The corner brush of a robot vacuum cleaner has a small gearbox with its motor on top. This is the gearbox's upper half. Datum: the brush's axis at the cover's underside, x toward the motor, z up.

- The flat cover below is two rounds of 18.5 radius, 36 apart, joined by tangents. Its rim is at z 1.6; a spigot set in by 1.7 rises to 2.1. Its 2.4 holes are at (18, ±21), in ears of 2.9 radius, and at (48, 0), where the spigot has a 6.1 opening for a post.
- Output gear at x 0: a 2 mm steel pin in its top turns at 160 rpm, ends at z 13 and takes the floor's thrust. Side load up to 13 N when jammed.
- Intermediate gear at x 18: 31.7 across, up to z 10.0, on a fixed 2 mm pin that ends at z 12.
- Motor at x 36: 32 across, face at z 12, nose 6.2 × 1.6, two M3 threads 17 apart across x.
- Dust and hair outside, grease inside.
- 200,000 a year.

Two shafts and a motor must stay in line on thin walls, so I use glass-filled nylon, which is stiff and bears a slowly turning greased pin.

The case is a cup with 1.6 walls that follows the cover's outline and fits over its spigot, a lapped joint that keeps hair out. Its roof is 1.8 thick with the inner face at 10.2, which leaves 0.2 over the intermediate gear.

The roof alone is too short for the output pin. A boss there rises to 14.4 and makes the 2.05 bore nearly 3 long. The pin bears on 2.3 of it, between the lead-in and its own chamfer: 13 N / (2 × 2.3) = 2.8 MPa at worst. The bore is blind at 13.1, so its end carries the thrust. A lower boss closes the fixed pin's bore; it is 1.9 in radius, because the motor's can passes 0.1 away. That bore ends at 12.2, which leaves 0.8 above it. If it ended at 12.0, just where the pin does, a pin slightly too long would hold the case off the cover's rim.

The motor's nose centres in a 6.35 hole, with two 3.2 holes for its screws. Three posts with 1.8 pilot holes take the cover's screws. A plain two-plate mould makes it. The two outer posts are drawn with the outside, and narrow toward the roof. The post at (48, 0) stands free inside the cup, so its 0.5 degree draft is the other way round: it widens from 2.9 in radius at the tip to 2.98 at the roof. With the outer posts' draft it would be 0.075 less at the roof than at its tip, and the core couldn't draw off it.

The part in build123d (millimetres):

```python
"""Side case."""

import math
from build123d import *

THIN = 1.6
DRAFT = 0.6
PIN_DRAFT = 0.5
CLEAR = 3.2
SMALL_PILOT = 1.8
SMALL_BOSS_R = 2.5
PINION = (0.5, 10)
SIDE_WHEEL = (0.5, 62)
PIN_D = 2
PIN_L = 12
CASE_T = 1.6
MOTOR_HOLES = 17
MOTOR_NOSE_D = 6.2
SIDE_R = 18.5
SIDE_H = 12
Z_SIDE_PIN = 1
SIDE_SCREWS = [(18, -21), (18, 21), (48, 0)]


def toward(r, angle):
    return r * math.cos(math.radians(angle)), r * math.sin(math.radians(angle))


def centres(a, b):
    return a[0] * (a[1] + b[1]) / 2


def spots(place, points):
    """Points given from a place, in the plan of the part."""
    return [tuple((place * Pos(p)).position)[:2] for p in points]


SIDE_PITCH = centres(PINION, SIDE_WHEEL)


def disc(r, x=0, y=0):
    with BuildSketch() as sketch:
        with Locations((x, y)):
            Circle(r)
    return sketch.sketch


def outline(points):
    with BuildSketch() as sketch:
        with BuildLine():
            Polyline(*points, close=True)
        make_face()
    return sketch.sketch


def hull(*circles):
    """The taut line round circles (x, y, r), which are given anticlockwise."""
    normals = []
    for (x0, y0, r0), (x1, y1, r1) in zip(circles, circles[1:] + circles[:1]):
        normals.append(math.degrees(math.atan2(y1 - y0, x1 - x0) - math.acos((r0 - r1) / math.hypot(x1 - x0, y1 - y0))))
    with BuildSketch() as sketch:
        with BuildLine():
            arcs = [CenterArc(c[:2], c[2], a, (b - a) % 360) for c, a, b in zip(circles, normals[-1:] + normals, normals)]
            for a, b in zip(arcs, arcs[1:] + arcs[:1]):
                Line(a @ 1, b @ 0)
        make_face()
    return sketch.sketch


def prism(sketch, z0, z1, lean=DRAFT, on=Plane.XY):
    """The sketch at z0, extruded to z1. Its sides lean in on the way by the draft, or out if that is negative."""
    with BuildPart() as feature:
        extrude(Pos(Z=z0) * sketch, amount=abs(z1 - z0), dir=(0, 0, math.copysign(1, z1 - z0)))
    solids = feature.solids()
    if lean:
        neutral = Plane((0, 0, z0), z_dir=(0, 0, z1 - z0))
        solids = [s.draft([f for f in s.faces() if abs(f.normal_at().Z) < 0.5], neutral, lean) for s in solids]
    return on.location * Part(solids)


def pad(sketch, z0, z1, lean=DRAFT, on=Plane.XY):
    add(prism(sketch, z0, z1, lean, on))


def pocket(sketch, z0, z1, lean=DRAFT, on=Plane.XY):
    add(prism(sketch, z0, z1, lean, on), mode=Mode.SUBTRACT)


def holes(points, d, z0, z1, lean=0, on=Plane.XY):
    add([prism(disc(d / 2, *p), z0, z1, lean, on) for p in points], mode=Mode.SUBTRACT)


def pilots(points, d, mouth, end, on=Plane.XY):
    """Cored holes for thread-forming screws."""
    holes(points, d, mouth, end, PIN_DRAFT, on)


def bosses(points, r, z0, z1, lean=DRAFT, on=Plane.XY):
    add([prism(disc(r, *p), z0, z1, lean, on) for p in points])


def revolved(profile, arc=None):
    """A profile of (r, z) points turned about z: all round, or between two angles, counted from -y toward +x."""
    a0, a1 = arc or (90, 450)
    with BuildPart() as feature:
        revolve(Plane.XZ.rotated((0, 0, a0 - 90)) * outline(profile), Axis.Z, a1 - a0)
    return feature.part


def turned(profile, arc=None, mode=Mode.ADD):
    add(revolved(profile, arc), mode=mode)


def lead_in(d, z, way, size=0.3):
    """Chamfers the mouth at height z of a bore on the z axis; way is 1 if it opens upward."""
    turned([(0, z), (d / 2 + size, z), (d / 2 - size, z - 2 * way * size), (0, z - 2 * way * size)], mode=Mode.SUBTRACT)


def motor_seat(x, y, z0, z1, turn=90):
    holes([(x, y)], MOTOR_NOSE_D + 0.15, z0, z1)
    holes(spots(Pos(x, y), [toward(MOTOR_HOLES / 2, turn + a) for a in (0, 180)]), CLEAR, z0, z1)


def side_outline(less):
    return hull((0, 0, SIDE_R - less), (2 * SIDE_PITCH, 0, SIDE_R - less))


with BuildPart() as part:
    pad(side_outline(0), CASE_T, SIDE_H)
    pocket(side_outline(THIN), CASE_T, SIDE_H - 1.8)
    bosses(SIDE_SCREWS[:2], SMALL_BOSS_R + 0.4, CASE_T, SIDE_H, PIN_DRAFT)
    bosses(SIDE_SCREWS[2:], SMALL_BOSS_R + 0.4, CASE_T, SIDE_H, -PIN_DRAFT)  # stands free in the cup, so the core draws off it downward
    pilots(SIDE_SCREWS, SMALL_PILOT, CASE_T, SIDE_H - THIN)
    bosses([(0, 0)], 2.3, SIDE_H, Z_SIDE_PIN + PIN_L + 1.4, 0)
    holes([(0, 0)], PIN_D + 0.05, 0, Z_SIDE_PIN + PIN_L + 0.1)
    lead_in(PIN_D + 0.05, SIDE_H - 1.8, -1)
    bosses([(SIDE_PITCH, 0)], 1.9, SIDE_H, SIDE_H + 1, 0)
    holes([(SIDE_PITCH, 0)], PIN_D + 0.05, 0, PIN_L + 0.2)  # clears the fixed pin's end
    motor_seat(2 * SIDE_PITCH, 0, SIDE_H - 1.8, SIDE_H)

result = part.part
```
